In this meter adapter the neutral goes straight through, from one terminal to the next. Design the conductor between them, for 160 A continuous and 200 A at most. Datum: adapter's back, with x and y from the meter's axis.

The two tinned aluminium collars stand at x = ±9.75, from y = -143.5 to -108.5. Each has a slot 5.4 mm wide with its floor at z = 6. Wires up to 13.4 mm thick, stripped 38.1 mm, are pressed down onto your part under a roof at z = 30.2.

A thin lead to the meter's neutral contact carries under 0.1 A. Its M3 ring terminal bolts to the outer left face at y = -101.5, z = 13.5, without a loose nut.

Stay within x = ±18.6, below y = -73 and between z = 6 and 26. Yearly need: 10,000.

Two parallel slots and a short crossing make a U. I bend it from 5 x 15 mm copper bar standing on edge, so both bends go across the thin side, at 5 mm inside radius. At 160 A the bar carries 2.1 A/mm². Tin protects the joints with the aluminium collars.

The crossing lies at y = -78, which keeps it below the limit and leaves straight metal for the lead's screw. That screw may not have a loose nut, so the left leg is tapped M3 through its 5 mm thickness.

Both ends are milled to tongues 10 mm high over 38.1 mm. Above them the wire has 14.2 mm, enough for 13.4. The tongues are the narrowest section, 50 mm², at 3.2 A/mm². The tapped hole sits just behind the left shoulder, clear of the stripped wire, and a 1.5 mm chamfer on each tip leads the wires in.

CAD program (FreeCAD, mm):

```python
"""Neutral link."""

import FreeCAD as App
import Part
from FreeCAD import Vector

FAR = 200  # beyond every piece
PITCH = 19.5
TERMINAL_Y = -126
TERMINALS = [(k - 3.5) * PITCH for k in range(8)]
STRIP_LENGTH = 38.1
COLLAR_L = 35
TONGUE_TOP, TONGUE_LEAD = 16, 1.5
BAR_T = 5
BAR_R = 7.5
BAR_H, BAR_Z = 15, 6  # 2.1 A a square millimetre at the continuous 160 A, 3.2 in the tongue
BAR_MID = BAR_Z + BAR_H / 2
BAR_END = TERMINAL_Y - COLLAR_L / 2
LINK_Y = -78
LEAD_Y = -101.5
LINK_SCREW_D = 3


def rounded_block(x0, x1, y0, y1, radius):
    """A block of the bar's height, its two upright edges at y1 rounded."""
    block = Part.makeBox(x1 - x0, y1 - y0, BAR_H, Vector(x0, y0, BAR_Z))
    edges = [
        e for e in block.Edges
        if abs(e.CenterOfMass.y - y1) < 1e-4 and abs(e.CenterOfMass.z - BAR_MID) < 1e-4
    ]
    return block.makeFillet(radius, edges)


half = BAR_T / 2
left, right = TERMINALS[3], TERMINALS[4]

outer = rounded_block(left - half, right + half, BAR_END, LINK_Y + half, BAR_R + half)
inner = rounded_block(left + half, right - half, -FAR, LINK_Y - half, BAR_R - half)
bar = outer.cut(inner)

# the tongue; its shoulder stops the stripped wire
bar = bar.cut(Part.makeBox(2 * FAR, STRIP_LENGTH, BAR_H, Vector(-FAR, BAR_END, TONGUE_TOP)))
lead_edges = [
    e for e in bar.Edges
    if abs(e.CenterOfMass.y - BAR_END) < 1e-4 and abs(e.CenterOfMass.z - TONGUE_TOP) < 1e-4
]
bar = bar.makeChamfer(TONGUE_LEAD, lead_edges)

hole = Part.makeCylinder(LINK_SCREW_D / 2, BAR_T + 2, Vector(left - half - 1, LEAD_Y, BAR_MID), Vector(1, 0, 0))
result = bar.cut(hole)
Part.show(result)
```
